Design the cover for the palm side of a prosthetic hand, worn without a glove. Axes from the wrist centre: x to the knuckles, y out of the palm, z to the index side.

- Neighbouring covers: the heel's skin ends at x = 25, where the palm skin is at y = 27; its lap runs on under the palm cover to x = 28, 1.7 to 3 mm below the skin, from z = -11 to 21. The back ends at y = -3, at y = 5.8 round the push knob, or at y = 12 on the index side up to x = 56.
- Chassis threads: two M2.5 in the face y = 10.5, at x = 41, z = -6.5 and 2.5; one M2 in the end face z = 53.5, at x = 68.6, y = -6.9.
- The thumb, up to 21 mm wide, swings 76° about an axis through (35, 12, 29), inclined 23° from x toward the palm. The swing starts 12° from the x-y plane and goes on toward the index side.
- The fingers turn about the line x = 74, y = -10.
- An 11 mm push knob stands out at the lower edge, at x = 56.2, y = 5.8.
- Carried things rest on the front edge between thumb and fingers with up to 50 N.
- 20 a year; it comes off for service.

A curved skin with large openings, 20 times a year, is a job for printing. I take PETG with a 1.5 mm wall and paint it. Gaps to the heel and back covers are 0.2 mm.

The thumb's window is 22 mm wide and is cut for both end positions and the whole sweep between them. That leaves only a narrow bridge in front of the thumb, just where carried things rest. From x = 66 to the edge at 76.5 I thicken it inward by 3 mm. Its stiffness under 50 N is to be tested on the first print.

Two joined bosses reach down to the chassis face. The cap screws sit deep in them on 3 mm of plastic, out of the way of the grip. A small tab on the index side takes the countersunk M2 screw.

The seam with the back cover runs through the middle of the knob's hole, so the shell lifts off with the knob in place.

The part in FreeCAD (millimetres):

```python
"""Palm shell."""

import math
import FreeCAD as App
import Part
from FreeCAD import Vector

X, Z = Vector(1, 0, 0), Vector(0, 0, 1)


def polar(r, angle, about=(0, 0)):
    return about[0] + r * math.cos(math.radians(angle)), about[1] + r * math.sin(math.radians(angle))


def frame(x=0, y=0, z=0, axis=Z, angle=0):
    return App.Placement(Vector(x, y, z), App.Rotation(axis, angle))


DEVIATION = 15
KNUCKLE = (74, -10)
FLEXION = 35
FINGER_Z = {"index": 47, "middle": 24, "ring": 2, "little": -15}
FINGERS = frame(*KNUCKLE, angle=FLEXION)
MOTOR_AT = (51, -7)
SWIVEL_Z = 29
SWIVEL = frame(35, 12, SWIVEL_Z, angle=23)
OPPOSED, SWING = 12, 76
CARRIER = SWIVEL * frame(axis=X, angle=OPPOSED)
HAND_ROWS = (
    (0, DEVIATION, -22.5, 22.5, -22.5, 22.5, 0, 0, 2, 2, 2, 2, 0),
    (8, 10, -22.5, 24, -27, 28, -1, 2, 2.2, 2.2, 2.6, 2.6, 0),
    (16, 5, -22.5, 26, -29, 35.5, -2, 4, 2.7, 2.4, 3, 3.4, 0),
    (25, 0, -23, 27, -29, 41.5, -4, 5, 3, 2.7, 3, 4, 0),
    (38, 0, -23, 28, -27.5, 47.5, -5, 7, 3.5, 3.2, 2.9, 4.2, 0),
    (51, 0, -22.5, 28, -26.5, 52, -6, 10, 4.5, 3.6, 2.6, 4, 0),
    (58, 0, -21.2, 28, -26, 54, -6, 12, 6, 5, 2.6, 3.8, 0.8),
    (65, 0, -18.6, 26, -25, 56, -6, 15, 9, 8, 3, 3.8, 4.2),
    (73, 0, -17.6, 23, -24.5, 56, -6, 16, 11, 10, 4, 4.5, 4.2),
    (82, 0, -15, 19, -24.5, 55.5, -6, 16, 11, 10, 5, 5, 2),
)
HUMP_WIDTH = 6
SHELL_WALL, SEAM_GAP = 1.5, 0.2
HEEL_SEAM = 25
SIDE_SEAM = -3
WEB_SEAM = 56
PALM_EDGE = 76.5
TAB_R = 3.3
KNUCKLE_WINDOW = [(1, -30, 0), (60, -30, 0), (60, 60, 0), (19, 60, 0), (19, 20, 3), (4.5, 17, 6), (4.5, -5, 5), (1, -8, 3)]
PALM_RIB, PALM_RIB_T = (66, 8, 50), 3  # from x, and z: it stiffens the edge in front of the thumb
THUMB_WINDOW = (-19.5, (30, 36.5), 11, 5)  # from, to (opposed, lateral) along the swivel, half width, corner
FLANK = 10.5
BAR_Z = (-22, 53.5)
RELEASE_ANGLE = 68
KNOB_AT = polar(13.8, RELEASE_ANGLE, MOTOR_AT)
KNOB_D = 11
PALM_SCREWS, PALM_BOSS_FLOOR = [(41, -6.5), (41, 2.5)], 3  # x, z
TAB_SCREW = (68.6, -6.9)


def rounded(corners):
    """A polygon of (x, y, radius) corners."""
    spots, edges, ends = [Vector(x, y, 0) for x, y, _ in corners], [], []
    for k, p in enumerate(spots):
        a, b, r = (spots[k - 1] - p).normalize(), (spots[(k + 1) % len(spots)] - p).normalize(), corners[k][2]
        half = a.getAngle(b) / 2
        middle = p + (a + b).normalize() * (r / math.sin(half) - r)
        ends.append((p + a * (r / math.tan(half)), middle, p + b * (r / math.tan(half))))
    for k, (start, middle, end) in enumerate(ends):
        edges.append(Part.LineSegment(ends[k - 1][2], start).toShape())
        if corners[k][2]:
            edges.append(Part.Arc(start, middle, end).toShape())
    return Part.Face(Part.Wire(edges))


def oblong(x0, x1, y0, y1, r=0):
    return rounded([(x0, y0, r), (x1, y0, r), (x1, y1, r), (x0, y1, r)])


def belt(x, y0, y1, r):
    """The outline of a belt laid anticlockwise round two wheels, at y0 and y1."""
    a, b, c, d = Vector(x - r, y0, 0), Vector(x + r, y0, 0), Vector(x + r, y1, 0), Vector(x - r, y1, 0)
    return Part.Face(Part.Wire([
        Part.Arc(a, Vector(x, y0 - r, 0), b).toShape(),
        Part.LineSegment(b, c).toShape(),
        Part.Arc(c, Vector(x, y1 + r, 0), d).toShape(),
        Part.LineSegment(d, a).toShape(),
    ]))


def block(x0, x1, y0, y1, z0, z1):
    return Part.makeBox(x1 - x0, y1 - y0, z1 - z0, Vector(x0, y0, z0))


def pad(face, z0, z1, at=frame()):
    """Extrudes an outline from z0 to z1 of the frame at."""
    solid = face.extrude(Vector(0, 0, z1 - z0))
    solid.Placement = at * frame(z=z0)
    return solid


def spin(outline, at):
    """Revolves an outline of (radius, z) about z of the frame at."""
    points = [Vector(r, 0, z) for r, z in outline]
    solid = Part.Face(Part.makePolygon(points + points[:1])).revolve(Vector(0, 0, 0), Z, 360)
    solid.Placement = at
    return solid


# outlines in (y, z) along +x, and in (x, z) along -y
ACROSS_X, ACROSS_Y = frame(axis=Vector(1, 1, 1), angle=120), frame(axis=X, angle=90)


def running(steps):
    """The running total of the steps, from 0."""
    totals = [0]
    for step in steps:
        totals.append(totals[-1] + step)
    return totals


def step_at(totals, s):
    """The number of the step that s falls in."""
    return min(sum(t <= s for t in totals), len(totals) - 1) - 1


def even(rows, count):
    """Rows at even steps, on curves that pass through the given ones and never overshoot them."""
    steps = [math.hypot(b[0] - a[0], b[3] - a[3]) for a, b in zip(rows, rows[1:])]
    rates = [[(v - u) / h for u, v in zip(a, b)] for a, b, h in zip(rows, rows[1:], steps)]
    slopes = [rates[0], *([2 * p * q / (p + q) if p * q > 0 else 0 for p, q in zip(a, b)] for a, b in zip(rates, rates[1:])), rates[-1]]
    starts, out = running(steps), []
    for i in range(count):
        s = starts[-1] * i / (count - 1)
        k = step_at(starts, s)
        t, h = (s - starts[k]) / steps[k], steps[k]
        out.append([
            (1 + 2 * t) * (1 - t) ** 2 * a + t * (1 - t) ** 2 * h * p + t * t * (3 - 2 * t) * b + t * t * (t - 1) * h * q
            for a, b, p, q in zip(rows[k], rows[k + 1], slopes[k], slopes[k + 1])
        ])
    return out


def quarter(a, b, n, count):
    """Evenly spaced points of a superellipse from (a, 0) to (0, b)."""
    turns = [(math.cos(k * math.pi / 240), math.sin(k * math.pi / 240)) for k in range(121)]
    fine = [complex(a * c, b * s) / (abs(c) ** n + s**n) ** (1 / n) for c, s in turns]
    run = running([abs(q - p) for p, q in zip(fine, fine[1:])])
    out = []
    for k in range(count + 1):
        s = run[-1] * k / count
        i = step_at(run, s)
        out.append(fine[i] + (fine[i + 1] - fine[i]) * (s - run[i]) / (run[i + 1] - run[i]))
    return out


def ring(count, x, lean, y0, y1, z0, z1, y, z, back_low, back_high, palm_high, palm_low, hump):
    """Points round one section, starting on the palm side."""
    spots = (quarter(y1 - y, z1 - z, palm_high, count)[:-1] + quarter(y0 - y, z1 - z, back_high, count)[:0:-1]
             + quarter(y0 - y, z0 - z, back_low, count)[:-1] + quarter(y1 - y, z0 - z, palm_low, count)[:0:-1])

    def swell(p):
        return hump * max(p.real / (y0 - y), 0) ** 2 * sum(math.exp(-(((z + p.imag - f) / HUMP_WIDTH) ** 2)) for f in FINGER_Z.values())

    up = Vector(-math.sin(math.radians(lean)), 0, math.cos(math.radians(lean)))
    return [Vector(x, y + p.real - swell(p), z) + up * p.imag for p in spots]


def inside(rings, wall):
    """The same sections, a wall's thickness further in."""
    out = []
    for k, spots in enumerate(rings):
        before, after, n = rings[max(k - 1, 0)], rings[min(k + 1, len(rings) - 1)], len(spots)
        normal = (spots[n // 3] - spots[0]).cross(spots[2 * n // 3] - spots[0]).normalize()
        ways = [normal.cross(spots[(i + 1) % n] - spots[i - 1]).normalize() for i in range(n)]
        out.append([
            p + w * (wall * min(math.hypot(1, (b - a).dot(w) / (b - a).dot(normal)), 2))
            for p, w, a, b in zip(spots, ways, before, after)
        ])
    return out


def lofted(rings):
    wires = []
    for spots in rings:
        curve = Part.BSplineCurve()
        curve.interpolate(Points=spots, PeriodicFlag=True, Parameters=[float(i) for i in range(len(spots) + 1)])
        wires.append(Part.Wire([curve.toShape()]))
    return Part.makeLoft(wires, True, False, False, 8)


def hand_body(wall=0):
    return lofted(inside([ring(14, *row) for row in even(HAND_ROWS, 22)], wall))


def thumb_opening():
    """The room that the thumb sweeps, from opposed to lateral."""
    start, ends, half, corner = THUMB_WINDOW
    opposed, lateral = [
        pad(oblong(start, end, -half, half, corner), 0, 50, CARRIER * frame(axis=X, angle=angle - 90))
        for angle, end in zip((0, SWING), ends)
    ]
    sector = rounded([(0.5, 0.4, 0), (*polar(60, -2), 0), (*polar(60, SWING + 2), 0)])
    between = pad(sector, start, ends[0], CARRIER * ACROSS_X)
    return opposed.multiFuse([lateral, between]).removeSplitter()


def back_zone():
    """What belongs to the back shell, and not to the palm shell, with the gap between them."""
    side = block(HEEL_SEAM, 100, -40, SIDE_SEAM + SEAM_GAP, -40, 70)
    side = side.cut(pad(belt(TAB_SCREW[0], TAB_SCREW[1], 0, TAB_R), 38, 70))
    web = block(HEEL_SEAM, WEB_SEAM + SEAM_GAP, SIDE_SEAM, 12, 38, 70)
    reach = KNOB_D / 2 + 2 + SEAM_GAP
    knob = block(KNOB_AT[0] - reach, KNOB_AT[0] + reach, SIDE_SEAM, KNOB_AT[1] + SEAM_GAP, -40, -20)
    return side.multiFuse([web, knob])


# The hollow, open at the palm edge below the rib
hollow = hand_body(SHELL_WALL)
rib = block(PALM_RIB[0], 80, FLANK, 40, *PALM_RIB[1:]).cut(hollow.translated(Vector(0, -PALM_RIB_T, 0)))
edge_step = block(PALM_EDGE - SHELL_WALL, 100, 8, 40, -40, PALM_RIB[1] + 5)  # runs on into the rib

# The rib, the screw boss and the tab's seat stand in the hollow
(x, low), (_, high) = PALM_SCREWS
boss = pad(belt(x, low, high, 3.7), -40, -FLANK, ACROSS_Y)
tab_seat = Part.makeCylinder(TAB_R - 0.1, 1.85, Vector(*TAB_SCREW, BAR_Z[1] + 0.05))
hollow = hollow.fuse(edge_step)
for solid in (rib, boss, tab_seat):
    hollow = hollow.cut(solid)

shell = hand_body().common(block(HEEL_SEAM + SEAM_GAP, 80, -60, 60, -60, 80))
shell = shell.cut(hollow)
shell = shell.cut(back_zone())
shell = shell.cut(Part.makeCylinder((KNOB_D + 0.8) / 2, 20, Vector(*KNOB_AT, -40)))
shell = shell.cut(pad(rounded(KNUCKLE_WINDOW), -40, 70, FINGERS))
shell = shell.cut(thumb_opening())
shell = shell.cut(block(PALM_EDGE, 100, 8, 40, -40, 70))

# Screw holes
shell = shell.cut(spin([(0, 0), (1.2, 0), (1.2, 0.9), (2.3, 2), (2.3, 5), (0, 5)], frame(*TAB_SCREW, BAR_Z[1])))
for x, z in PALM_SCREWS:
    outline = [(0, 0), (1.45, 0), (1.45, PALM_BOSS_FLOOR), (2.55, PALM_BOSS_FLOOR), (2.55, 30), (0, 30)]
    shell = shell.cut(spin(outline, frame(x, FLANK, z, X, -90)))

result = shell
Part.show(result)
```
